- Holds the batch for a benchtop filler: at least 1.5 litres of water-based solution, level visible, emptying fully.
- Datum: the lower face of the steel ferrule it stands in, heights upward.
- Ferrule: bore 42 mm from height 4 to 22; then a conical mouth opening at 42° from the axis, up to its top at 26.6.
- An O-ring in the bore at height 9.1 seals on a diameter of about 41.5.
- An M4 hand screw's tip reaches in to 39.8 mm diameter at height 16.6, to keep the hopper from lifting out.
- A 10 mm post stands beside it, 35.5 mm from the axis, its top at 31.6. It is turned by a 3 mm cross pin at height 27.6, which reaches 7 mm from the post's own axis.
- Top: open for filling, below height 250.
- Lifted off for washing. 400 a year.

I want a clear vessel without a seam where liquid could stay, so it is injection moulded in copolyester. Bonding a tube to a cone would need no mould but would leave that seam.

The wall is 3 mm, except at the groove. The body is 138 mm across at the brim and 211 mm tall, which holds about 2.2 litres. It narrows by 0.6° a side, so that it leaves the mould.

The cone opens at the ferrule's 42° and rests in its mouth. It empties toward the outlet and passes over the post and its pin with about 1 mm to spare. The spigot is 41.8 mm at its root, with a 1 mm chamfer to enter the O-ring.

The screw's tip stands in a groove 39.2 mm in diameter and 5 mm wide, 0.3 mm clear of its bottom. About 1.8 mm of wall remains there, so its corners are rounded 0.7 mm. Its flanks lean outward to release the mould's slides.

CAD program (build123d, mm):

```python
"""Hopper. The constants' heights count from the bench, where the brief's datum, the ferrule's lower face, lies at 320.9.
The solid's z = 0 is the spigot's lower end, 5.1 above that datum."""

from math import atan2, radians, tan
from build123d import *

FERRULE_D = 50.8
WING_Z = 337.5
WING_GROOVE = (39.2, 5)
HOPPER_D, HOPPER_WALL, HOPPER_DRAFT = 138, 3, 0.6  # the draft is the mould's
CONE_Z, SHOULDER_Z, BRIM_Z = 348, 395, 537
SPIGOT_D, SPIGOT_Z = 41.8, 326
SHOULDER_R = HOPPER_D / 2 - (BRIM_Z - SHOULDER_Z) * tan(radians(HOPPER_DRAFT))
CONE_SLOPE = (SHOULDER_R - FERRULE_D / 2) / (SHOULDER_Z - CONE_Z)


def outline(points, plane=Plane.XZ):
    """A closed sketch; on the plane XZ its points are (radius, height), for a revolve."""
    with BuildSketch(plane) as sketch:
        with BuildLine():
            Polyline(*points, close=True)
        make_face()
    return sketch.sketch


def round_edges(part, d, z):
    return [e for e in part.edges().filter_by(GeomType.CIRCLE) if abs(e.radius - d / 2) < 0.01 and abs(e.arc_center.Z - z) < 0.01]


def cone_z(radius):
    """The height at which the hopper's cone has this radius."""
    return CONE_Z + (radius - FERRULE_D / 2) / CONE_SLOPE


SIDES = (1, -1)


def groove(size, z, open_d, flare=0):
    """A groove, (bottom diameter, width), with its middle at z; each flank leans outward by flare."""
    bottom, width = size
    revolve(outline([(bottom / 2, z - width / 2), (open_d / 2, z - width / 2 - flare), (open_d / 2, z + width / 2 + flare), (bottom / 2, z + width / 2)]),
            Axis.Z, mode=Mode.SUBTRACT)


def hopper_line(wall=0):
    """The hopper's outside, or its inside, from the spigot's end up to the brim."""
    draft, root = tan(radians(HOPPER_DRAFT)), cone_z(SPIGOT_D / 2)
    rise = wall * tan(atan2(CONE_SLOPE, 1) / 2)
    points = [(SPIGOT_D / 2 - (root - SPIGOT_Z) * draft, SPIGOT_Z), (SPIGOT_D / 2, root + rise), (SHOULDER_R, SHOULDER_Z + rise), (HOPPER_D / 2, BRIM_Z)]
    return [(r - wall, z - SPIGOT_Z) for r, z in points]


outside, inside = hopper_line(), hopper_line(HOPPER_WALL)
with BuildPart() as hopper:
    revolve(outline(outside + inside[::-1]), Axis.Z)
    fillet(round_edges(hopper, 2 * outside[2][0], outside[2][1]), 5)
    fillet(round_edges(hopper, 2 * inside[2][0], inside[2][1]), 2)
    chamfer(round_edges(hopper, 2 * outside[0][0], 0), 1)
    groove(WING_GROOVE, WING_Z - SPIGOT_Z, SPIGOT_D, flare=0.2)
    fillet([e for side in SIDES for e in round_edges(hopper, WING_GROOVE[0], WING_Z - SPIGOT_Z + side * WING_GROOVE[1] / 2)], 0.7)

result = hopper.part
```
